At the bottom of the auger's feed, something must steady the ball screw's lower end and stop the carriage from running off its rail. 20 a year.

Datum: the rail's centreline on the ground face of its bed, at the bed's lower end; x across, "out" away from the bed.

- The bed is 38 mm wide; on both sides of it the backing runs on, 9 mm behind its face. The rail ends 15 mm up.
- Two M5 × 25 screws come through 15.5 mm of bed and backing at x ±10, 6.35 mm up.
- The screw's axis is at x −57, 28 mm out. Its 10 mm journal runs in a bush 16 mm outside, 10 mm long.
- At full stroke the carriage, x ±35 and 7.5 to 55 mm out, ends 15 mm up.
- A moving blade passes at x −78 to −65, from 67 mm out.
- A side wall stands at x 38, and a dirt screen 81 mm out, from there to x −50.

An overrun presses with 1,400 N. Soil falls past.

A flat plate can be both bearing and stop. I use 12.7 mm S355: its top then lies 2.3 mm below the carriage at full stroke, so it is touched only in an overrun, before the carriage leaves the rail.

The stop load acts about 31 mm out from the bed and tries to tip the plate down. Over the 6.35 mm from the lower edge to the screws, each M5 takes 3.4 kN, under half its proof load. The screws have 9.5 mm of thread in the plate's edge.

That edge is ground, because it sets the bush square to the feed. The bush's hole is reamed to 16 mm. The plate is laser-cut to fill the space behind the screen and keep soil out from below, with 1 mm left to the side wall and a 9 mm slit left open on each side of the bed as a drain. One corner is cut back 4 mm clear of the blade. It is zinc plated.

The model, in OpenSCAD:

```openscad
// Carrier foot. x and y count from the auger's axis: the brief's datum lies at x 20, y 135.87, z 0, and its "out" is -y.

$fn = 96;

T2 = 1.9;
T6 = 6.35;
T10 = 9.53;
T13 = 12.7;
GRIND = 0.4;
SPINE_BACK = 64;
SPINE_Y = 145;
SPINE_IN = SPINE_BACK - T6;
SCREEN_Y = 53;  // a wall hides rail and screw from the soil that the auger throws
SCREEN_EDGE = -30;
RAIL_X = 20;
RAIL_HIGH = 55;
BED_Y = SPINE_Y - T10 + GRIND;
POST_X = [-58, 55];
POST_Y = [BED_Y - RAIL_HIGH - T13 + GRIND, BED_Y - RAIL_HIGH];
SCREW_AT = [-37, 108];
FOOT_SCREW_X = [RAIL_X - 10, RAIL_X + 10];
FOOT_SEAT = 16;  // reamed H7 for a 16 r7 bush
eps = 0.01;

near = SCREEN_Y + T2;
notch = POST_Y[0] + 4;  // the blade passes

module outline() {
    offset(r = -3) offset(delta = 3)
        polygon([
            [SCREEN_EDGE, near],
            [SPINE_IN - 1, near],
            [SPINE_IN - 1, BED_Y],
            [POST_X[0], BED_Y],
            [POST_X[0], notch],
            [SCREEN_EDGE, notch]
        ]);
}

// its ground edge bears on the rail's bed; the slit beside that drains the feed
module foot() {
    difference() {
        linear_extrude(T13) outline();

        translate([SCREW_AT[0], SCREW_AT[1], -eps])
            cylinder(d = FOOT_SEAT, h = T13 + 2 * eps);

        for (x = FOOT_SCREW_X)
            translate([x, BED_Y + eps, T13 / 2])
                rotate([90, 0, 0])
                    cylinder(d = 5, h = 14 + eps);
    }
}

foot();
```
